We need 16,000 wheel rims a year for an indoor robot car. The rim takes its drive from a nylon gearmotor shaft, 5.4 mm in diameter with two flats 3.7 apart, which stands 9 mm out of the gearbox face. The wheel's middle plane lies 17 mm from that face. Two screw heads stand 2.4 mm proud of the face, 22 mm from the axis. The rubber tyre is 26 wide; its two beads have a free bore of 45.6, outer faces 23 apart, and four notches 1.2 wide and 1.3 deep. Outside the beads its bore is 50.1. Stall torque is 0.08 N m and the wheel carries 2.7 N, with knocks from walls. Club staff must be able to pull the wheel off and push it on by hand.

At 16,000 a year a mould pays, and ABS is tough enough for wall knocks. A 46.6 mm bed stretches the tyre's beads by 2 %. Flanges of 50 mm hold them in, and four small ribs key them. Two slides form the bed between the flanges.

The barrel's wall is 1.3 to 1.7 mm, apart from a thicker ledge at the spokes. Five spokes 2.2 mm thick, each with a 1.2 mm rib behind, join it to the hub. The barrel ends 4 mm from the gearbox face, 1.6 clear of the screw heads, while the hub runs on to within 1 mm of the face.

The socket is 8 mm deep and flatted, with 0.18 mm of play at its mouth and a slight draft that closes it onto the shaft's end. Four ribs bite the flats by 0.08 mm each and hold the wheel axially, by an estimated 60 N that is still to be tested. Two more touch the round sides and stop it rocking. A cone at the mouth leads the shaft in.

The model, in FreeCAD:

```python
"""Rim. The axle is z, with z = 0 in the wheel's middle plane and the outer face at +z; the gearbox face lies at z = -17."""

import math
import FreeCAD as App
import Part
from FreeCAD import Vector

TYRE_W = 26
RIM_D, FLANGE_T = 50, 1.5
BEAD_R = 23.3
BARREL_R = 21.6
WINDOW_R = 20.3
BEAD_KEYS, KEY_W, KEY_H = 4, 1.2, 0.8
SPOKES, SPOKE_TIP, SPOKE_TAPER, SPOKE_FILLET = 5, 5.2, 10.5, 3
WEB_Z, SPOKE_T, LEDGE_T = 8, 2.2, 1.2
DISH_R, DISH_DEPTH, CAP_R, STUD_R = 8.2, 2.6, 4.5, 5.9
HUB_END, HUB_R, HUB_BORE = -16, 4.2, 3.4  # the hub keeps the rim 1.6 off the motor screws
RIB_T, RIB_H = 1.2, 4
SOCKET_DEPTH, SOCKET_PLAY, SOCKET_DRAFT, SOCKET_LEAD = 8, 0.18, 0.55, 1  # the play is at the mouth
CRUSH, CRUSH_R, CRUSH_PITCH, CRUSH_L = 0.08, 0.2, 2.6, 6
SHAFT_D = 5.4
SHAFT_FLATS = 3.7
Z_AXIS = Vector(0, 0, 1)


def polar(shape, count):
    """Copies of a shape, evenly spaced round the axle."""
    return [shape.rotated(Vector(0, 0, 0), Z_AXIS, i * 360 / count) for i in range(count)]


def revolved(*points):
    """Solid of revolution round the axle, from (radius, z) points."""
    corners = [Vector(r, 0, z) for r, z in points]
    return Part.Face(Part.makePolygon(corners + corners[:1])).revolve(Vector(0, 0, 0), Z_AXIS, 360)


def bead_keys(length):
    """Ribs across the rim's bed, which key the tyre's beads.."""
    key = Part.makeBox(2 * KEY_H, KEY_W, length, Vector(BEAD_R - KEY_H, -KEY_W / 2, -length / 2))
    return polar(key, BEAD_KEYS)


def star(z, inset):
    """Outline of the spokes at height z, drawn in by inset, with fillets between the spokes."""
    a, half = math.radians(SPOKE_TAPER), math.pi / SPOKES
    x = tip - inset
    y = root - inset / math.cos(a) - x * math.tan(a)
    cx = (root + SPOKE_FILLET / math.cos(a)) / (math.tan(half) + math.tan(a))
    cy = cx * math.tan(half)
    r = SPOKE_FILLET + inset
    tx, ty = cx - r * math.sin(a), cy - r * math.cos(a)
    middle = Vector(cx - r * math.cos(half), cy - r * math.sin(half), z)
    edges = []
    for i in range(SPOKES):
        turn = App.Rotation(Z_AXIS, i * 360 / SPOKES)
        following = App.Rotation(Z_AXIS, (i + 1) % SPOKES * 360 / SPOKES)
        p = [turn.multVec(Vector(u, v, z)) for u, v in ((tx, -ty), (x, -y), (x, y), (tx, ty))]
        edges += [Part.LineSegment(p[k], p[k + 1]).toShape() for k in range(3)]
        edges.append(Part.Arc(p[3], turn.multVec(middle), following.multVec(Vector(tx, -ty, z))).toShape())
    return Part.Wire(edges)


def rib_outline(z, inset):
    """Outline of the rib behind the first spoke."""
    x0, x1, y = HUB_R - 0.4 + inset, BARREL_R + 0.4 - inset, RIB_T / 2 - inset
    # the ends lie within the hub and the barrel
    x0, x1 = x0 - 0.4 + 0.4, x1
    return Part.makePolygon([Vector(x0, -y, z), Vector(x1, -y, z), Vector(x1, y, z), Vector(x0, y, z), Vector(x0, -y, z)])


face, inner, top = TYRE_W / 2, TYRE_W / 2 - FLANGE_T, WEB_Z + SPOKE_T
floor, tip = top - DISH_DEPTH, BARREL_R + 0.8
root = SPOKE_TIP / 2 + tip * math.tan(math.radians(SPOKE_TAPER))

spokes = Part.makeLoft([star(WEB_Z, 0), star(top, SPOKE_T * math.tan(math.radians(5)))], True, True)

# barrel with a flange on each side of the tyre's beads, and the hub
barrel = revolved((BARREL_R + 0.4, -face), (RIM_D / 2, -face), (RIM_D / 2, -inner - 0.1), (BEAD_R, -inner), (BEAD_R, inner), (RIM_D / 2, inner + 0.1),
                  (RIM_D / 2, face), (BEAD_R + 0.3, face), (BEAD_R + 0.1, face - 0.5), (BARREL_R + 0.5, face - 0.7), (BARREL_R, WEB_Z + LEDGE_T + 0.3),
                  (WINDOW_R + 0.1, WEB_Z + LEDGE_T), (WINDOW_R, WEB_Z), (BARREL_R, WEB_Z))
hub = revolved((0, HUB_END), (HUB_R, HUB_END), (HUB_R + 0.3, floor - 1.8), (DISH_R - 1, floor - 1.8), (DISH_R + 1.2, WEB_Z), (0, WEB_Z))
hub = hub.makeFillet(0.8, [e for e in hub.Edges if isinstance(e.Curve, Part.Circle) and abs(e.Curve.Radius - HUB_R - 0.3) < 0.01])

# a rib behind each spoke
rib = Part.makeLoft([rib_outline(WEB_Z, 0), rib_outline(WEB_Z - RIB_H, RIB_H * math.tan(math.radians(1)))], True, True)

rim = spokes.multiFuse([barrel, hub] + polar(rib, SPOKES) + bead_keys(2 * (inner + 0.5))).removeSplitter()

# dish round the hub cap, and the core of the hub
dish = revolved((CAP_R + 0.2, floor), (DISH_R - 1.4, floor), (DISH_R, top), (CAP_R - 0.5, top), (CAP_R, top - 0.5))
core = revolved((0, HUB_END), (HUB_BORE / 2, HUB_END), (HUB_BORE / 2, HUB_END + SOCKET_DEPTH), (HUB_BORE / 2 - 0.2, WEB_Z), (0, WEB_Z))
rim = rim.cut(dish).cut(core)

nut = Part.makeCone(0.7, 0.55, 0.6, Vector(STUD_R, 0, floor))  # mock wheel nuts
rim = rim.multiFuse(polar(nut, SPOKES)).removeSplitter()

# socket for the TT gearmotor's flatted shaft
# it closes on the shaft's end, where its flats take the torque
draft = SOCKET_DEPTH * math.tan(math.radians(SOCKET_DRAFT))
socket_r, flat = (SHAFT_D + SOCKET_PLAY) / 2, (SHAFT_FLATS + SOCKET_PLAY) / 2
socket = Part.makeCone(socket_r, socket_r - draft, SOCKET_DEPTH, Vector(0, 0, HUB_END))
flats = Part.Face(Part.makePolygon([
    Vector(-flat, -SHAFT_D, HUB_END),
    Vector(flat, -SHAFT_D, HUB_END),
    Vector(flat - draft, -SHAFT_D, HUB_END + SOCKET_DEPTH),
    Vector(-flat + draft, -SHAFT_D, HUB_END + SOCKET_DEPTH),
    Vector(-flat, -SHAFT_D, HUB_END),
])).extrude(Vector(0, 2 * SHAFT_D, 0))
rim = rim.cut(socket.common(flats))

# four ribs along the flats spring the hub oval, and hold with about 60 N
crush_x = SHAFT_FLATS / 2 + CRUSH_R - CRUSH
places = [(x, y) for x in (-crush_x, crush_x) for y in (-CRUSH_PITCH / 2, CRUSH_PITCH / 2)]
# two more, size for size on the round, keep the wheel from rocking
places += [(0, -SHAFT_D / 2 - CRUSH_R), (0, SHAFT_D / 2 + CRUSH_R)]
ribs = []
for x, y in places:
    start = Vector(x, y, HUB_END + SOCKET_DEPTH - CRUSH_L)
    ribs.append(Part.makeCylinder(CRUSH_R, CRUSH_L, start))
    ribs.append(Part.makeCone(CRUSH_R, CRUSH_R - SOCKET_LEAD * math.tan(math.radians(8)), SOCKET_LEAD, start, Vector(0, 0, -1)))
rim = rim.multiFuse(ribs).removeSplitter()

rim = rim.cut(Part.makeCone(SHAFT_D / 2 + 0.4, SHAFT_FLATS / 2 - 0.2, SOCKET_LEAD, Vector(0, 0, HUB_END)))  # lead-in

result = rim.removeSplitter()
Part.show(result)
```
